A rock breaker arm is craned onto site in large sections, and two of them need fixed points for the slings. This part is welded upright to a flat steel surface: two stand on the pedestal's 40 mm deck and one on the boom's 12 mm top plate. It must take a hook or shackle up to 45 mm thick and carry 10 kN, pulled up to 45 degrees from upright: in its own plane on the boom, and across it on the deck, where the two eyes stand face to face about 0.7 m apart and slings from one crane hook lean toward each other. It stays outdoors on the machine for life. 180 are needed a year.

The load is small, so the hook's size sets the shape. I cut the eye from 20 mm S355 plate, which welds readily to deck and boom, and paint it with them.

The hole is 52 mm, which lets a 45 mm hook in with room to turn. A 48 mm outer radius round the same centre leaves a 22 mm rim. The two sides of the hole give 2 x 22 x 20 = 880 mm², so 10 kN is only 11 MPa. The hole's lower edge lies 24 mm above the surface, clear of the weld.

The deck's slings bend the plate sideways. At 45 degrees, 10 kN pulls 7.1 kN across it and 7.1 kN upward, at the hole's top edge, 76 mm above the deck. At the foot that is 7.1 x 76 = 540 N m on 96 x 20² / 6 = 6,400 mm³, or 88 MPa with the upward pull. Beside the hole the lever is 26 mm and the section 2 x 22 x 20² / 6 = 2,930 mm³, which gives 71 MPa. S355 of this thickness yields at 345 MPa, so the plate would carry a thin hook.

A thick shackle is another matter. Its 45 mm pin can lean only 15 degrees across the plate, where 45 / cos 15° + 20 x tan 15° = 52 mm fills the hole. Beyond that it jams, and the shackle pries on the plate with its own length as a lever. So the two deck eyes, as they are set, miss the 45 degrees. They must be turned a quarter round, so that their slings pull in the plate's own plane, as on the boom. The foot then bends on 20 x 96² / 6 = 30,700 mm³, which gives 21 MPa with the upward pull.

Turned on the spot, the foot would end flush with the deck's side edge, so the eyes must also move 20 mm inward, which leaves at least 17 mm of deck round the foot. I ask the turn and the move of the pedestal's designer, who sets the eyes on the deck. The model doesn't have them yet: it draws only one eye, lying flat, and not where the two stand. Until the eyes are turned, a 45 mm shackle may lean no more than 15 degrees on them.

The foot is 96 mm long, no wider than the eye's round head, and its upright ends give the weld a square corner to run round. The deck's edge sets that length. A 140 mm foot would spread a slanting pull further along the weld, and on the 12 mm boom plate it would bring the foot's 21 MPa down to 11. But where the deck's eyes now stand, its front end would have only 3 mm of deck before it, and its outer rear corner would overhang by up to 6 mm, so the weld couldn't run round them. At 96 mm, 25 mm of deck is left in front and almost 9 mm at that corner, which is room for a fillet weld with 6 mm legs. Bent sideways, each long side of that weld carries 540 / 0.02 = 27,000 N on 96 x 4.2 mm, or 74 MPa with the upward pull. One shape serves all three places.

CAD program (CadQuery, mm):

```python
"""Lifting eye, drawn lying flat: the foot that is welded down is the edge at y = 0, and z runs through the plate."""

import cadquery as cq

LIFTING_EYE, LIFTING_HOLE, LIFTING_T = [(-48, 0), (48, 0), (0, 50, 48)], (0, 50, 52), 20


def make_lifting_eye():
    """Its foot is no wider than its head, so that the weld can run round it near the deck's edge."""
    left, right, (x, y, r) = LIFTING_EYE
    return (
        cq.Workplane("XY")
        .moveTo(*left)
        .lineTo(*right)
        .lineTo(x + r, y)
        .threePointArc((x, y + r), (x - r, y))
        .close()
        .moveTo(*LIFTING_HOLE[:2])
        .circle(LIFTING_HOLE[2] / 2)
        .extrude(LIFTING_T)
    )


result = make_lifting_eye()
```
